This arm carries one driven wheel of an indoor robot and lets it move 10 mm up and down; 400 are needed a year, for left and right. Take the axle line and the arm's inner face as datum. The arm turns on a 12 mm pin 120 mm behind the axle, in two flanged bushes of 14 mm outside diameter. The axle runs in two bearings, 42 mm outside and 12 mm wide, at 25 to 37 and 52 to 64 mm. A gearmotor adapter, 66 mm square, meets the inner face with a 42 mm spigot 2 mm long and four M5 screws on a 52 mm square. A 30 mm spring presses down above the axle, 25 mm out. The wheel begins at 55 mm but is hollow to 126 mm diameter as far as 70 mm. A 5 mm set screw at 12 mm must be reachable from the front. The wheel may load the axle with 500 N, 75 mm out.

With 500 N at 75 mm, the outer bearing sees about 800 N and the inner one 300 N the other way, so their alignment matters most. Both sit in one 42 mm bore, cut from the inner face in a single set-up, between a 3 mm lip and a circlip groove. The same bore centres the motor adapter.

I mill the arm from 6061. The body is 50 mm thick, which leaves 5 mm to the wheel, and a 54 mm nose carries the outer bearing on into the hollow hub, to 67 mm. Because the spring presses right above the axle, the long part of the arm has little vertical bending to carry. But the wheel stands 50 mm further out than the spring, so 500 N × 50 mm = 25 N m of twist goes to the pivot, and the arm keeps its full thickness for that. It tapers toward the pivot and has a window, leaving two rails about 10 mm wide.

The spring sits in a 3 mm deep pocket. There is one on the upper and one on the lower edge, so the same arm fits left and right. A 6.6 mm hole lets the key reach the set screw.

CAD program (CadQuery, mm):

```python
"""Swing arm. Both bearings lie in one H7 bore, between the lip of the nose and a circlip."""

import cadquery as cq

BEARING_D = 42
BEARING_W = 12
ARM_LONG = 120
ARM_THICK = 50
ARM_HUB = 66
INNER_BEARING = 25
OUTER_BEARING = 52
LIP = 3
ARM_NOSE = OUTER_BEARING + BEARING_W + LIP
FLANGE_SCREWS = 52
SPRING_D = 30
SPRING_POCKET = 3
SHOULDER_D = 37
NOSE_D = 54
BUSH_D = 14
ARM_THREAD = 12
CIRCLIP_GROOVE = (44.5, 1.85)
CIRCLIP_FACE = INNER_BEARING - 0.1
CLEAR = {3: 3.4, 4: 4.5, 5: 5.5, 6: 6.6, 8: 9}
PITCH = {3: 0.5, 4: 0.7, 5: 0.8, 6: 1, 8: 1.25}


def rod(d, z0, z1, at=((0, 0),)):
    """Cylinders from z0 to z1 at each point."""
    return cq.Workplane("XY", origin=(0, 0, z0)).pushPoints(at).circle(d / 2).extrude(z1 - z0)


def outline(points, radius):
    return cq.Sketch().polygon(points + points[:1]).vertices().fillet(radius)


def arm_outline():
    half = ARM_HUB / 2
    return outline([(half, -half), (half, half), (-half - 4, half), (-ARM_LONG - 14, 13), (-ARM_LONG - 14, -13), (-half - 4, -half)], 7)


def arm_window():
    return outline([(-40, -22), (-40, 22), (-104, 9), (-104, -9)], 7)


def is_rim(edge):
    """The mouths of the bearing bore and of the bush bore."""
    z = edge.Center().z
    at_bearing = abs(2 * edge.radius() - BEARING_D) < 0.001 and abs(z) < 0.001
    at_bush = abs(2 * edge.radius() - BUSH_D) < 0.001 and min(abs(z), abs(z - ARM_THICK)) < 0.001
    return edge.IsClosed() and (at_bearing or at_bush)


body = (
    cq.Workplane("XY")
    .placeSketch(arm_outline())
    .extrude(ARM_THICK)
    .union(rod(NOSE_D, ARM_THICK, ARM_NOSE))
    .cut(cq.Workplane("XY").placeSketch(arm_window()).extrude(ARM_THICK))
    .cut(rod(SHOULDER_D, 0, ARM_NOSE))
    .cut(rod(BEARING_D, 0, ARM_NOSE - LIP))
    .cut(rod(CIRCLIP_GROOVE[0], CIRCLIP_FACE - CIRCLIP_GROOVE[1], CIRCLIP_FACE))
    .cut(rod(BUSH_D, 0, ARM_THICK, [(-ARM_LONG, 0)]))
)
body = body.edges("%CIRCLE").filter(is_rim).chamfer(0.5)

# Blind threads, with the tap drill's run-out
flange_screws = [(x * FLANGE_SCREWS / 2, y * FLANGE_SCREWS / 2) for x in (-1, 1) for y in (-1, 1)]
body = body.cut(rod(5, 0, ARM_THREAD, flange_screws))
body = body.cut(rod(5 - PITCH[5], 0, ARM_THREAD + 2 * PITCH[5], flange_screws))

# for the key of the set screw
body = body.cut(cq.Workplane("YZ", origin=(0, 0, 12)).circle(CLEAR[6] / 2).extrude(ARM_HUB))

spring_pockets = (
    cq.Workplane("XZ", origin=(0, ARM_HUB / 2, ARM_THICK / 2))
    .circle((SPRING_D + 1) / 2)
    .extrude(SPRING_POCKET)
    .mirror("XZ", union=True)
)

result = body.cut(spring_pockets)
```
